This frame closes the rear of a drone's payload bay and passes the rear landing loads into the fuselage shell. Heights are from the ground, widths from the centre line. At its station the shell, 1.2 mm thick, is 95 mm in half width with its belly at 176. A seam strip 24 mm wide runs along the keel. A 3 mm floor meets the front face at 205 to 208. Two 3 mm longerons cross at 62 mm each side, and they are slotted from below up to 250. Two leg posts at 35 mm each side push up with 420 N each, through a block bonded to the front face below the floor. An equipment tray on rails, 121 mm wide with its underside at 280, must pass over the frame with its equipment. 200 a year, in dry conditions.

A flat frame with slots suits laser-cut birch plywood, here 4 mm thick. The slots position the floor and longerons, so no jig is needed.

Slots 3.1 mm wide run upward from 249.9 mm and interlock with the longerons at half height. Two slots of 16.1 x 3.1 mm take the floor's tabs. Between the longerons the frame stops at 279.9 mm, just under the rails. Outside them it rises to 308 mm. A shallow notch 25 mm wide clears the keel strip.

A 90 x 48 mm opening lightens the middle. It leaves about 40 mm of wood below and 12 mm above at the posts. The posts push in below the opening, equally on both sides, so the strip above it takes none of their shear. The 40 mm below carry 420 / (40 × 4) = 2.6 MPa on average and 3.9 MPa at the peak, well within birch plywood's range.

The part in FreeCAD (millimetres):

```python
"""Gear bulkhead, lying flat: heights from the ground, called z below, run along the solid's y, and its thickness along z."""

import math
import FreeCAD as App
import Part
from FreeCAD import Vector

SIDES = (-1, 1)
HULL_WALL = 1.2
BOND = 0.12  # glue line between a shell and what stiffens it
PLAY = 0.1  # in a glued slot or hole
STRIP_ROOM = 0.45
HULL_STRIP = 24
DRAFT = math.tan(math.radians(2))
PLY = 3
THICK_PLY = 4
HULL = [(0, 0, 240, 240, 240, 2, 2), (20, 25, 215, 239, 263, 2.1, 2), (95, 56, 196, 240, 292, 2.3, 2.1),
        (200, 81, 184, 247, 334, 2.6, 2.2), (300, 93, 178, 257, 361, 2.8, 2.4), (400, 98, 176, 266, 371, 3, 2.8),
        (550, 99, 176, 275, 373, 3, 3), (700, 95, 176, 275, 369, 3, 2.9), (850, 83, 180, 270, 353, 2.9, 2.7),
        (1025, 67, 187, 262, 332, 2.7, 2.5), (1200, 51, 198, 256, 314, 2.5, 2.3), (1380, 32, 217, 256, 296, 2.3, 2.1),
        (1490, 18, 238, 260, 282, 2.1, 2), (1530, 0, 262, 262, 262, 2, 2)]
HULL_LENGTH = HULL[-1][0]
FIN = [(252, 1260, 1420, 1495, 8), (274, 1180, 1430, 1546, 10), (300, 1160, 1440, 1549, 10.5), (318, 1260, 1445, 1549, 10.5),
       (332, 1338, 1450, 1549, 10.3), (352, 1372, 1455, 1549, 10), (503, 1484, 1516, 1549, 6.5)]
FIN_TOP = FIN[-1][0]
GEAR_BULKHEAD_Y = 704
LONGERON_X = 62
HALVING_Z = 250
FLOOR_Z = 205
PAYLOAD_TABS = (-16, 16)
TAB = 16
RAIL_HEIGHT = 8
TRAY_Z = 288


def between(a, b, t):
    return a + (b - a) * t


def bisect(values, v):
    """How many of the rising values are no greater than v."""
    return sum(1 for value in values if value <= v)


def through(xs, rows, x):
    """The row at x, on curves that pass through the given rows and never overshoot them."""
    def slope(i, j):
        p, q = ((rows[n + 1][j] - rows[n][j]) / (xs[n + 1] - xs[n]) for n in (max(i - 1, 0), min(i, len(xs) - 2)))
        return 2 * p * q / (p + q) if p * q > 0 else 0

    k = min(max(bisect(xs, x) - 1, 0), len(xs) - 2)
    h = xs[k + 1] - xs[k]
    t = (x - xs[k]) / h
    return [(1 + 2 * t) * (1 - t) ** 2 * rows[k][j] + t * (1 - t) ** 2 * h * slope(k, j)
            + t * t * (3 - 2 * t) * rows[k + 1][j] + t * t * (t - 1) * h * slope(k + 1, j) for j in range(len(rows[0]))]


def spline(points):
    curve = Part.BSplineCurve()
    curve.interpolate(Points=[Vector(x, z, 0) for x, z in points], Parameters=[float(i) for i in range(len(points))])
    return curve.toShape()


def spaced(points, count):
    """So many points at even steps along a fine outline."""
    run = [0]
    for a, b in zip(points, points[1:]):
        run.append(run[-1] + math.dist(a, b))
    spots = []
    for k in range(count):
        s = run[-1] * k / (count - 1)
        i = min(bisect(run, s), len(run) - 1) - 1
        t = (s - run[i]) / (run[i + 1] - run[i])
        spots.append(tuple(between(u, v, t) for u, v in zip(points[i], points[i + 1])))
    return spots


def oval_face(half):
    """A section that is symmetric about x = 0, from its right half, top first."""
    return Part.Face(Part.Wire([spline(half[::-1]), spline([(-x, z) for x, z in half])]))


def hull_row(y, inset=0):
    """Half width, belly, waist, top and the two fullnesses at y."""
    def turn(v):
        return math.acos(1 - 2 * min(max(v / HULL_LENGTH, 0), 1))

    row, ahead, behind = (through([turn(r[0]) for r in HULL], [r[1:] for r in HULL], turn(v)) for v in (y, y - 0.5, y + 0.5))
    for i, way in ((0, -1), (1, 1), (3, -1)):
        row[i] += way * inset * math.hypot(1, behind[i] - ahead[i])
    return row


def hull_outline(y, inset=0, count=21):
    """Points (x, z) of the right half of the fuselage's section, from the top to the belly."""
    half, belly, waist, top, below, above = hull_row(y, inset)
    fine = []
    for k in range(241):
        turn, (end, power) = math.pi * k / 240, (top, above) if k <= 120 else (belly, below)
        x = half * math.sin(turn) ** (2 / power) if k < 240 else 0
        fine.append((x, waist + (end - waist - math.copysign(DRAFT * x, end - waist)) * abs(math.cos(turn)) ** (2 / power)))
    return spaced(fine, count)


FRAME_TOP_INSET = HULL_WALL + 0.17


def block(x, z, width, height):
    """A box as thick as the plate, centred on x and z."""
    return Part.makeBox(width, height, THICK_PLY, Vector(x - width / 2, z - height / 2, 0))


def room(y):
    """A plate with the section of the fuselage's room, with a notch for each seam strip."""
    up = Vector(0, 0, THICK_PLY)
    outer = oval_face(hull_outline(y, HULL_WALL + BOND)).extrude(up)
    inner = oval_face(hull_outline(y, FRAME_TOP_INSET + STRIP_ROOM)).extrude(up)
    return outer.cut(block(0, 0, HULL_STRIP + 1, 2 * FIN_TOP).cut(inner))


def bulkhead(y, opening, tabs=(), halved=False, slots=()):
    """opening: width, from z, to z. tabs: x of the floor's tabs. slots: x, z, width and height of others."""
    width, low, top = opening
    plate = room(y + math.copysign(THICK_PLY / 2, y - HULL[6][0]))  # at the smaller of its faces
    hole = block(0, (low + top) / 2, width, top - low)
    corners = [e for e in hole.Edges if e.BoundBox.ZLength > THICK_PLY / 2]
    plate = plate.cut(hole.makeFillet(min(width, top - low) / 4, corners))
    for x, z, *size in [*((x, FLOOR_Z + PLY / 2, TAB + PLAY, PLY + PLAY) for x in tabs), *slots]:
        plate = plate.cut(block(x, z, *size))
    if halved:
        for side in SIDES:
            plate = plate.cut(block(side * LONGERON_X, HALVING_Z - PLAY + 150 / 2, PLY + PLAY, 150))
    return plate.removeSplitter()


rail_z = TRAY_Z - RAIL_HEIGHT - PLAY

result = bulkhead(GEAR_BULKHEAD_Y, (90, 220, 268), PAYLOAD_TABS, halved=True,
                  slots=[(0, rail_z + 50, 2 * LONGERON_X, 100), (0, TRAY_Z + 70, 250, 100)])
Part.show(result)
```
